Each of an arm's seven drives needs a carrier for the magnetic ring that reports the motor's angle. That makes 1400 a year.

Distances run rearward from the brake's rear face. The motor shaft is 18.96 mm across and ends at 2 mm. The brake's bore is 27.5 mm, and its hub ends 2.5 mm inside the face. The magnetic ring is 26 × 35 × 1.5 mm. A fixed sensor ends at 3.9 mm and must face the ring across a gap of 0.6 mm, whatever the drive's length errors.

A cable tube runs through the shaft and turns slowly. The carrier must also hold the 15 × 21 × 4 mm ball bearing that steadies the tube. A second carrier on that tube has a 36 mm recess, open toward the brake, with its floor at 8.2 mm; ours turns inside it without touching.

Speed is up to 3750 rpm. Loads are slight.

All the surfaces are round and share one axis, so the hub is turned from 6061-T6, which is also non-magnetic beside the ring.

The main problem is the 0.6 mm gap. A shoulder on the shaft would pass every length error of the drive on to it. So the 19 mm bore is plain and has no stop: the hub slides on until the ring lies on a feeler gauge at the sensor, and is bonded there. The front end stops 0.5 mm short of the brake's hub, which leaves room for this setting.

The ring slips over a 25.94 mm sleeve and is bonded against a flange 35 mm across and 1.5 mm thick. Behind the shaft's end, the bore opens to 20.99 mm, 4 mm deep, so the small bearing is a light press fit.

Inside the other carrier's recess, 0.5 mm stays free round the flange and 0.7 mm behind it.

The model, in FreeCAD:

```python
"""Encoder hub. z = 0 is the brake's rear face, and rearward is -Z."""

import FreeCAD as App
import Part
from FreeCAD import Vector

BEARING_FIT = 0.01
SHAFT_TAIL = 19
TUBE_BEARING = (15, 21, 4)
MOTOR_RING = (26, 35)
RING_BACK = 6


def corners(profile):
    """The (radius, z) corners of a profile of (diameter, z) or (diameter, z, chamfer)."""
    points = [Vector(p[0] / 2, 0, p[1]) for p in profile]
    out = []
    for k, (p, given) in enumerate(zip(points, profile)):
        neighbours = (points[k - 1], points[(k + 1) % len(points)])
        out += [p + (n - p).normalize() * given[2] for n in neighbours] if len(given) > 2 else [p]
    return out


def half_section(*profile):
    """The face of a piece that is revolved about Z."""
    points = corners(profile)
    return Part.Face(Part.makePolygon(points + points[:1]))


HUB_PROFILE = [(SHAFT_TAIL, 2, 0.3), (MOTOR_RING[0] - 0.06, 2, 0.3), (MOTOR_RING[0] - 0.06, -RING_BACK),
               (MOTOR_RING[1], -RING_BACK), (MOTOR_RING[1], -7.5, 0.3),
               (TUBE_BEARING[1] - BEARING_FIT, -7.5, 0.3), (TUBE_BEARING[1] - BEARING_FIT, -3.5), (SHAFT_TAIL, -3.5)]


def make_encoder_hub():
    return half_section(*HUB_PROFILE).revolve(Vector(0, 0, 0), Vector(0, 0, 1), 360)


result = make_encoder_hub()
Part.show(result)
```
